Design the spring-loaded catch that locks a 141 g meter to the lower lip of a 35 mm rail. Sizes in mm; z=0 is the rail's face, forward positive, and y=0 the centre of the case's 35.4 recess for the rail.

The lip is 1 thick, behind z=0, with its edge at y=-17.3 when the meter hangs on the upper lip. The meter swings onto it, and the catch must give way by itself, then hold without rattle.

The track is a T-slot from y=-17.7 to the case's lower face at y=-39, loaded from the rail end. Its groove is 15.4 wide and 2.3 deep, widening to 15.8. Its rear opening is 8.8 wide, but 11.4 above y=-28.5. Below y=-38.2 the groove steps out to ±9, under a face undercut by 20°. Nothing may pass z=-5 or, at rest, y=-50.

A 4 mm spring, its axis at z=-0.05 and its front half in a pocket in the case, pushes up from y=-36.5: 8.4 N at 13.5 long, 14 N at 11. A 5.5×1 blade releases the catch. Air reaches 55 °C. Quantity: 200,000 yearly.

Acetal slides on the case without grease and bends without breaking, and moulding gives claw, arms and release tab in one shot.

The claw's slot is a wedge, 0.85 deep at the throat and 1.3 at the tip, so it tightens on the 1 mm lip. A ramp behind the tip lets the lip push the slider down as the meter swings in. The tip rests at y = -15.4 and must move 1.9 to clear the lip; the head, 11 wide, stops on the step in the track after 2.5.

Two arms, 1.5 wide and about 10 long, end in barbs. They bend in by 0.95 while the slider goes through the groove, a strain of 1.5 × 1.5 × 0.95 / 10.2² = 2.1 %, then spring out below the step. The barbs share its 20° undercut, so the spring pulls them deeper into their seats.

The tab reaches y = -45, with a slot of 5.6 x 2 for the blade.

The model, in CadQuery:

```python
"""Slider. The rail catch, in the meter's frame: claw, two barbed arms, spring channel and release tab."""

from math import radians, tan
import cadquery as cq

HEIGHT = 78
WALL = 2
PLAY = 0.1
INSIDE_R = 0.5
RECESS = 35.4
CLAW_TIP, CLAW_THROAT, CLAW_MOUTH, CLAW_SLOT = -15.4, -17.1, 1.3, 0.85  # a wedge, which meets the rail's lip 0.4 short of the rest stop
SLIDER_W, CLAW_W, WING_W, SLIDER_T, WING_T, RUN = 8.4, 11, 15, 4.9, 2.2, 0.2
HEAD_END = -26
TAB_END = -45
ARM_ROOT, ARM_W, BARB, BARB_Y, UNDERCUT = -28, 1.5, 1.15, -38.2, 20  # undercut barbs draw themselves into their seats
TOOL_W, TOOL_T, TOOL_Y = 5.6, 2, -42  # slot for a screwdriver
SPRING_D = 4
SPRING_L = 13.5
SPRING_Y = -36.5
CHANNEL = SPRING_D + 0.3
SPRING_Z = CHANNEL / 2 - WING_T
BARB_RISE = tan(radians(UNDERCUT))


def outline(z, half):
    """Draws the right half of a profile and its mirror image at height z."""
    points = half + [(-x, y) for x, y in reversed(half)]
    return cq.Workplane("XY", origin=(0, 0, z)).polyline(points).close()


wing, body, claw = WING_W / 2, SLIDER_W / 2, CLAW_W / 2
arm, tab = wing - ARM_W, [(body - 1, TAB_END), (body, TAB_END + 1)]

wings = (
    outline(-PLAY, tab + [
        (body, ARM_ROOT), (arm, ARM_ROOT), (arm, BARB_Y), (arm + 2 * RUN, BARB_Y - 3), (wing - RUN, BARB_Y - 3),
        (wing + BARB, BARB_Y - 0.4), (wing + BARB, BARB_Y + BARB * BARB_RISE), (wing, BARB_Y), (wing, -RECESS / 2), (claw, -RECESS / 2),
        (claw, CLAW_TIP),
    ])
    .extrude(PLAY - WING_T)
    .edges("|Z")
    .filter(lambda e: abs(e.Center().y - ARM_ROOT) < PLAY)
    .fillet(INSIDE_R)
)

head = (
    outline(-WING_T, tab + [(body, HEAD_END), (claw, HEAD_END), (claw, CLAW_TIP)])
    .extrude(SLIDER_T - WING_T, taper=1)
    .mirror("XY", (0, 0, -WING_T))
)

# the wedge for the rail's lip, and the ramp that it rides up
lip = (
    cq.Workplane("YZ")
    .polyline([(CLAW_THROAT, 0), (CLAW_THROAT, -CLAW_SLOT), (CLAW_TIP, -CLAW_MOUTH), (CLAW_TIP, 0)])
    .close()
    .extrude(WING_W, both=True)
)
ramp = (
    cq.Workplane("YZ")
    .polyline([(-RECESS / 2, -SLIDER_T), (CLAW_TIP, -SLIDER_T), (CLAW_TIP, -CLAW_MOUTH - INSIDE_R)])
    .close()
    .extrude(WING_W, both=True)
)

channel = cq.Workplane("XY", origin=(0, SPRING_Y + SPRING_L - HEIGHT / 4, SPRING_Z)).box(CHANNEL, HEIGHT / 2, CHANNEL)
tool = cq.Workplane("XY", origin=(0, TOOL_Y, -SLIDER_T)).rect(TOOL_W, TOOL_T).extrude(SLIDER_T)

# the head is cored out
core = (
    cq.Workplane("XY", origin=(0, SPRING_Y + SPRING_L + 3, -SLIDER_T))
    .rect(CLAW_W - 2 * WALL, 3)
    .extrude(SLIDER_T - WING_T, taper=2)
)

result = wings.union(head).cut(lip).cut(ramp).cut(channel).cut(tool).cut(core)
```
